An immunoassay is run in 384 small open vessels, read from above and thrown away. This piece forms the vessels and their carrier. Sizes are in mm, from the bench and the left and back edges.
- Instrument nest: footprint 127.76 × 85.48 ±0.25; flange 2.41 high, except over 45 from the ends of the long sides, where it may reach 7.
- Gripper: 20 N on the long sides, centred 10 up.
- Lid: top at 14.35, outline 122.5–124.5 × 80.5–82.3.
- Pipettes: 24 × 16 vessels at 4.5 pitch, the first centred at 12.13 and 8.99, each holding 125 µl or more.
- Sealing film: closes each vessel separately, pressed on with 20 N.
- Plate below: an identical top; 1 mm off centre at most, film untouched.
- White, opaque, able to adsorb at least 400 ng of IgG per cm²; aqueous buffers, −20 to 60 °C.
- 70 g at most.
- 500,000 a year.

Volume on a fixed pitch comes first. Square wells with 3.9 mm mouths, 11.35 mm deep and tapered 2° a side, hold about 138 µl; round ones of that width would hold 110. White polystyrene shrinks little and is cheap enough to throw away, and 500,000 a year pays for an injection mould. Bare, it adsorbs too little protein, so every plate has its open wells treated with cold plasma between moulding and bagging.

Wall tops and border lie in one plane for the film. The well block hangs from a 1.1 mm deck inside a hollow skirt, which keeps the mass at 61 g. Ribs back the skirt, and their legs widen the stacking shoulder. Eight lugs centre the piece on the plate below within about 0.7 mm each way and just under 1 mm diagonally. They stand out 0.45 mm from the recess wall, because 0.35 would allow 1.1 mm diagonally, a miss of 0.1 mm. The 124.66 × 82.38 between them still clears the widest top, 124.5 × 82.3. The wells pass 0.3 mm above.

The plate grips 384 cores as it shrinks, so 96 round pads at wall crossings take the ejectors. The rear step takes the gate, and three 1.4 mm flow leaders feed the block from it.

CAD program (build123d, mm):

```python
"""Plate. The origin is the middle of the footprint, on the bench; X runs right and Y to the back.

Well A1, the first, is at the back left and P1 at the front left.
"""

from math import radians, tan
from build123d import *

LENGTH, WIDTH, CORNER_R = 127.76, 85.48, 3.2
FLANGE_H = 2.41
STEP_L, STEP_H, STEP_R = 22, 6.1, 0.8
EDGE_R = 0.3
HEIGHT = 14.35
BODY_L, BODY_W, BODY_R = 123.8, 81.4, 1.4  # where it stands on the flange
CHAMFER = 6.7  # at A1 and P1
DRAFT = 1
WALL = 1.1  # skirt, deck and flange
RIM_W, RIM_R = 0.8, 0.15
DECK_DROP, DECK_R = 0.5, 1.5
FIELD_X, FIELD_L, FIELD_W, FIELD_DEPTH = 58.6, 26, 3.6, 0.15
MARK_D, MARK_DEPTH = 1.8, 0.05  # ejector marks, sunk in the rim
MARKS_SIDE, MARKS_LEFT, MARKS_RIGHT = (18, 45), (9, 19), (19,)  # each way from the middle
COLUMNS, ROWS, PITCH = 24, 16, 4.5
MOUTH, WELL_R = 3.9, 0.3  # the same radius round the floor, so that it drains
WELL_DEPTH, WELL_TAPER, FLOOR = 11.35, 2, 1.4  # 138 microlitres when full; walls 1.4 at their roots
BLOCK_L, BLOCK_W, BLOCK_R = 109.5, 73.5, 0.5
PAD_D, PAD_DRAFT = 1.6, 0.5  # ejector seats, flush with the sealing plane
RECESS_H = 1.3  # takes the rim of the plate below in a stack
LUG_X, LUG_Y, LUG_R, LUG_TIP_R = 50, 28, 0.65, 0.4  # locate that rim
LUG_OUT = 0.45  # from the recess wall: leaves 124.66 x 82.38 for the SBS top of any make
HOLLOW_R = 0.5
SIDE_RIBS, END_RIBS, RIB_PITCH = 4, 2, 6 * PITCH  # in line with well walls
RIB_T, RIB_H, RIB_DRAFT = 0.8, 5, 0.5  # the web under the deck
LEG_W = 1.5  # each rib runs on down the skirt and widens the stacking shoulder
FEEDS, FEED_T = 3, FLOOR  # flow leaders from the gate on the rear step to the well block
PAD_COLUMNS, PAD_ROWS, PAD_PITCH = COLUMNS // 2, ROWS // 2, 2 * PITCH
DECK_Z = HEIGHT - DECK_DROP
CEILING_Z = DECK_Z - WALL
BOTTOM_Z = HEIGHT - WELL_DEPTH - FLOOR
BLOCK_H = CEILING_Z - BOTTOM_Z
RECESS_L, RECESS_W = LENGTH - 2 * WALL, WIDTH - 2 * WALL
LUG_SUNK = LUG_R - LUG_OUT
RIM_INSET = (HEIGHT - FLANGE_H) * tan(radians(DRAFT)) + RIM_W / 2
ON_BASE = (Align.CENTER, Align.CENTER, Align.MIN)


def level(z):
    return Plane.XY.offset(z)


def edges_at(builder, z):
    return builder.edges().filter_by_position(Axis.Z, z - 0.01, z + 0.01)


def body_plan(z, inset, radius):
    """The chamfered outline of the skirt at height z, set in by inset."""
    with BuildSketch() as plan:
        Rectangle(BODY_L, BODY_W)
        chamfer(plan.vertices().group_by(Axis.X)[0], CHAMFER)
        offset(amount=-inset - (z - FLANGE_H) * tan(radians(DRAFT)), kind=Kind.INTERSECTION)
        fillet(plan.vertices(), radius)
    return plan.sketch


def downward(plan, z, depth, taper):
    """A plan extruded down from height z with draft."""
    with BuildPart() as prism:
        extrude(plan, amount=depth, dir=(0, 0, 1), taper=taper)
    return prism.part.mirror(level(z / 2))


def four_wells():
    """The room of four wells round one ejector pad, standing on their floors."""
    with BuildSketch() as mouths:
        with GridLocations(PITCH, PITCH, 2, 2):
            Rectangle(MOUTH, MOUTH)
    tapers = downward(mouths.sketch, WELL_DEPTH, WELL_DEPTH, WELL_TAPER)
    with BuildPart() as floors:
        add(tapers)
        fillet(edges_at(floors, 0), WELL_R)
    with BuildPart() as wells:
        add(tapers)
        fillet(wells.edges().group_by(Axis.Z)[1], WELL_R)
        add(floors.part, mode=Mode.INTERSECT)  # floor and corner radii meet in mitres
        pad_foot_r = PAD_D / 2 + WELL_DEPTH * tan(radians(PAD_DRAFT))
        Cone(pad_foot_r, PAD_D / 2, WELL_DEPTH, align=ON_BASE, mode=Mode.SUBTRACT)
    return wells.part


def ribs():
    """L-shaped ribs that back the skirt against a grip, and the flow leaders that fill and pack the well block."""
    with BuildSketch() as sides:
        with GridLocations(RIB_PITCH, 0, SIDE_RIBS, 1):
            Rectangle(RIB_T, BODY_W - WALL)
    with BuildSketch() as ends:
        with GridLocations(0, RIB_PITCH, 1, END_RIBS):
            Rectangle(BODY_L - WALL, RIB_T)
    with BuildSketch() as feeds:
        with Locations((0, WIDTH / 2 - WALL / 2)):
            with GridLocations(PITCH, 0, FEEDS, 1):
                Rectangle(FEED_T, WIDTH / 2, align=(Align.CENTER, Align.MAX))
    with BuildPart() as webs:
        for plan in (sides, ends):
            add(downward(plan.sketch, CEILING_Z, CEILING_Z - RECESS_H, RIB_DRAFT))
        with BuildSketch():
            add(body_plan(0, WALL + LEG_W, HOLLOW_R))
        extrude(amount=CEILING_Z - RIB_H, taper=DRAFT, mode=Mode.SUBTRACT)
        add(downward(feeds.sketch, CEILING_Z, BLOCK_H, RIB_DRAFT))
    return webs.part


with BuildPart() as steps:
    with BuildSketch():
        Rectangle(STEP_L, WIDTH)
    extrude(amount=STEP_H, taper=DRAFT)
    fillet(edges_at(steps, STEP_H).filter_by(Axis.Y), STEP_R)
    fillet(edges_at(steps, STEP_H).filter_by(Axis.X), EDGE_R)

with BuildPart() as plate:
    # Flange and body
    with BuildSketch():
        RectangleRounded(LENGTH, WIDTH, CORNER_R)
    extrude(amount=FLANGE_H, taper=DRAFT)
    with BuildSketch(level(FLANGE_H)):
        add(body_plan(FLANGE_H, 0, BODY_R))
    extrude(amount=HEIGHT - FLANGE_H, taper=DRAFT)
    fillet(edges_at(plate, FLANGE_H), EDGE_R)
    fillet(edges_at(plate, HEIGHT), RIM_R)

    add(steps.part)
    fillet(plate.edges(Select.NEW).filter_by_position(Axis.Y, -BODY_W / 2, BODY_W / 2), EDGE_R)
    outside = plate.part

    # Deck, sunk between the rim and the grid's border, and its marking field
    add(downward(body_plan(HEIGHT, RIM_W, DECK_R), HEIGHT, DECK_DROP, DRAFT), mode=Mode.SUBTRACT)
    with BuildSketch(level(DECK_Z)) as block:
        RectangleRounded(BLOCK_L, BLOCK_W, BLOCK_R)
    extrude(amount=DECK_DROP, taper=DRAFT)
    with BuildSketch(mode=Mode.PRIVATE) as field:
        with Locations((FIELD_X, 0)):
            Rectangle(FIELD_W, FIELD_L)
    add(downward(field.sketch, DECK_Z, FIELD_DEPTH, DRAFT), mode=Mode.SUBTRACT)

    # Ejector marks round the rim
    rim_x, rim_y = BODY_L / 2 - RIM_INSET, BODY_W / 2 - RIM_INSET
    marks = [(x * way, y) for x in MARKS_SIDE for y in (-rim_y, rim_y) for way in (-1, 1)]
    marks += [(x, y * way) for x, ys in ((-rim_x, MARKS_LEFT), (rim_x, MARKS_RIGHT)) for y in ys for way in (-1, 1)]
    with BuildSketch(level(HEIGHT)):
        with Locations(marks):
            Circle(MARK_D / 2)
    extrude(amount=-MARK_DEPTH, mode=Mode.SUBTRACT)

    # Stacking recess, cored steps and hollow
    with BuildSketch():
        RectangleRounded(RECESS_L, RECESS_W, CORNER_R - WALL)
    extrude(amount=RECESS_H, taper=DRAFT, mode=Mode.SUBTRACT)
    with BuildSketch():
        Rectangle(STEP_L - 2 * WALL, RECESS_W)
    extrude(amount=STEP_H - WALL, taper=DRAFT, mode=Mode.SUBTRACT)
    with BuildSketch():
        add(body_plan(0, WALL, HOLLOW_R))
    extrude(amount=CEILING_Z, taper=DRAFT, mode=Mode.SUBTRACT)

    # Centring lugs with a lead-in, two near each corner
    with GridLocations(2 * LUG_X, RECESS_W + 2 * LUG_SUNK, 2, 2):
        Cone(LUG_TIP_R, LUG_R, RECESS_H, align=ON_BASE)
    with GridLocations(RECESS_L + 2 * LUG_SUNK, 2 * LUG_Y, 2, 2):
        Cone(LUG_TIP_R, LUG_R, RECESS_H, align=ON_BASE)

    # Well block, whose sides follow the wells
    add(downward(block.sketch_local, CEILING_Z, BLOCK_H, WELL_TAPER))

    # The rear step's wall, thickened behind the gate
    with BuildSketch(mode=Mode.PRIVATE) as pad:
        with Locations((0, WIDTH / 2)):
            Rectangle(STEP_L - WALL, 2 * FEED_T)
    add(outside & extrude(pad.sketch, amount=STEP_H - WALL, taper=-DRAFT, mode=Mode.PRIVATE))

    # Ribs and flow leaders, rounded at their roots
    add(outside & ribs())
    roots = plate.edges(Select.NEW)
    fillet(roots + (edges_at(plate, CEILING_Z) - roots), EDGE_R)

    # Wells
    wells = four_wells()
    with Locations((0, 0, HEIGHT - WELL_DEPTH)):
        with GridLocations(PAD_PITCH, PAD_PITCH, PAD_COLUMNS, PAD_ROWS):
            add(wells, mode=Mode.SUBTRACT)

result = plate.part
```
